On the undriven side of a camera head's tilt axis, this piece carries the cradle, limits its travel and shows its angle to a sensor. From the cradle's outer face outward it meets a 17 mm centring bush that stands 2.5 mm proud, four M3 screws on a 23 mm circle at 0, 90, 180 and 270 degrees from level with a 2 mm dowel at 112.5, an 18 × 24 × 3 mm lip seal at 7.1 mm, a 15 × 24 × 5 mm bearing from 11.3 to 16.3 mm, a fixed 4 mm stop pin pointing down at 20 mm whose tip reaches 5.7 mm radius, and a sensor chip at 32 mm that reads a 6 × 2.5 mm magnet through an 11 mm hole. The camera tilts 70 degrees up and 110 down, with stops 2 degrees beyond that take 8.2 N m; the bearing sees 85 N in a sideways knock and about 1.3 kN in one against a stop, rain reaches the seal, and 30 a year are built.

One turned piece does all three jobs, so bearing, stop and magnet share one axis. I choose 7075 for the stop's load and hard-anodise the 18 mm land for the seal's lip. A 20 degree lead-in helps the lip over its edge.

The flange is 28 mm across and 5 mm thick, which leaves 1 mm of metal outside the M3 threads. A 17 mm recess, 2.6 mm deep, takes the bush. The 15.01 mm journal presses into the bearing against the seal land's shoulder.

Beyond the bearing the journal runs on to 23 mm and has an arc slot from 17.5 mm. The slot lets the pin's centre travel 184 degrees: the 180 of tilt and 2 at each end. An 8 mm nose then passes the 11 mm hole and ends at 31 mm, with the magnet in its tip 1 mm from the chip. Where the shaft is hollow, 15 mm outside and 11 mm inside, the stop's torque makes 17 MPa in shear, and the pin's push, 1.2 kN at 6.2 mm from the bearing's middle, bends it to 32 MPa.

The model, in CadQuery:

```python
"""Idle shaft. z = 0 is the cradle's outer face, and z points outward; with the camera level, x points to its rear and y up.
The stations below count from the head's middle plane, 33 mm inside that face."""

import math
import cadquery as cq

TILT_UP, TILT_DOWN, TILT_OVERRUN = 70, 110, 2  # from level; the hard stops lie beyond
PRESS = 0.01
RAMP = (0.45, 1.25)  # the 20 degree lead-in that a seal passes: across and along
TILT_BEARING = (15, 24, 5)
TILT_SEAL = (18, 24, 3)
IDLE_BEARING_AT = 44.3
TILT_FLANGE_D = 28
TILT_FLANGE_END = 38
TILT_PCD = 23
PILOT_D = 17
PILOT_L = 2.6
DOWEL_D = 2
STOP_TIP_D = 4
ARC_FLOOR, ARC_END, ARC_CUTTER_R, NOSE_D = 50.5, 56, 1.6, 8
TILT_MAGNET = (6, 2.5)
NOSE_END = 64
CRADLE_W = 66


def polar(radius, angle):
    return radius * math.cos(math.radians(angle)), radius * math.sin(math.radians(angle))


FOUR = (0, 90, 180, 270)
SHAFT = TILT_BEARING[0]
BEARING_END = IDLE_BEARING_AT + TILT_BEARING[2]
FLANGE_FACE = CRADLE_W / 2
EDGE = 0.2  # the lead-in chamfer
IDLE_BOLTS = FOUR
TILT_DOWEL = 112.5


def turned():
    """The turned piece, with its bore and chamfers."""
    flange_r, seal_r, bearing_r, nose_r = TILT_FLANGE_D / 2, TILT_SEAL[0] / 2, (SHAFT + PRESS) / 2, NOSE_D / 2
    pilot_r, bore_r = PILOT_D / 2, (SHAFT - 4) / 2
    flange_z, seal_z, bearing_z, nose_z = (z - FLANGE_FACE for z in (TILT_FLANGE_END, IDLE_BEARING_AT, ARC_END, NOSE_END))
    bore_z = BEARING_END - 2 - FLANGE_FACE
    outside = [
        (flange_r - EDGE, 0), (flange_r, EDGE), (flange_r, flange_z - EDGE), (flange_r - EDGE, flange_z),
        (seal_r, flange_z), (seal_r, seal_z - RAMP[1]), (seal_r - RAMP[0], seal_z),
        (bearing_r, seal_z), (bearing_r, bearing_z - EDGE), (bearing_r - EDGE, bearing_z),
        (nose_r, bearing_z), (nose_r, nose_z - EDGE), (nose_r - EDGE, nose_z), (0, nose_z),
    ]
    inside = [
        (0, bore_z), (bore_r, bore_z), (bore_r, PILOT_L + EDGE), (bore_r + EDGE, PILOT_L),
        (pilot_r, PILOT_L), (pilot_r, EDGE), (pilot_r + EDGE, 0),
    ]
    return cq.Workplane("XZ").polyline(outside + inside).close().revolve(360, (0, 0), (0, 1))


ARC_ENDS = (90 - TILT_DOWN - TILT_OVERRUN, 90 + TILT_UP + TILT_OVERRUN)


def arc_slot():
    """The arc that the stop screw's tip runs in."""
    half, inner, outer = STOP_TIP_D / 2, NOSE_D / 2 + 0.1, SHAFT / 2 + 2.4
    middle = sum(ARC_ENDS) / 2

    def at(angle, along, across):
        (x0, y0), (x1, y1) = polar(along, angle), polar(across, angle + 90)
        return x0 + x1, y0 + y1

    # One end of the slot: its rim, then where the corner's rounding meets the side and the nose
    centre = math.sqrt((inner + ARC_CUTTER_R) ** 2 - (half - ARC_CUTTER_R) ** 2)
    share = inner / (inner + ARC_CUTTER_R)
    end = [(math.sqrt(outer**2 - half**2), half), (centre, half), (share * centre, share * (half - ARC_CUTTER_R))]
    rim0, side0, nose0 = [at(ARC_ENDS[0], x, -y) for x, y in end]
    rim1, side1, nose1 = [at(ARC_ENDS[1], x, y) for x, y in end]
    return (
        cq.Workplane("XY", origin=(0, 0, ARC_FLOOR - FLANGE_FACE))
        .moveTo(*rim0)
        .lineTo(*side0)
        .tangentArcPoint(nose0, relative=False)
        .threePointArc(polar(inner, middle), nose1)
        .tangentArcPoint(side1, relative=False)
        .lineTo(*rim1)
        .threePointArc(polar(outer, middle), rim0)
        .close()
        .extrude(ARC_END - ARC_FLOOR)
    )


def flange_holes(angles):
    """Four M3 on a circle, and a dowel."""
    through = TILT_FLANGE_END - FLANGE_FACE
    bolts = cq.Workplane("XY").pushPoints([polar(TILT_PCD / 2, a) for a in angles]).circle(3 / 2).extrude(through + 1)
    dowel = cq.Workplane("XY").moveTo(*polar(TILT_PCD / 2, TILT_DOWEL)).circle(DOWEL_D / 2).extrude(through + 0.3)
    return bolts.union(dowel)


shaft = turned().cut(arc_slot()).cut(flange_holes(IDLE_BOLTS))
shaft = shaft.faces(">Z").workplane(origin=(0, 0, 0)).hole(TILT_MAGNET[0] + 0.1, TILT_MAGNET[1])

result = shaft
```
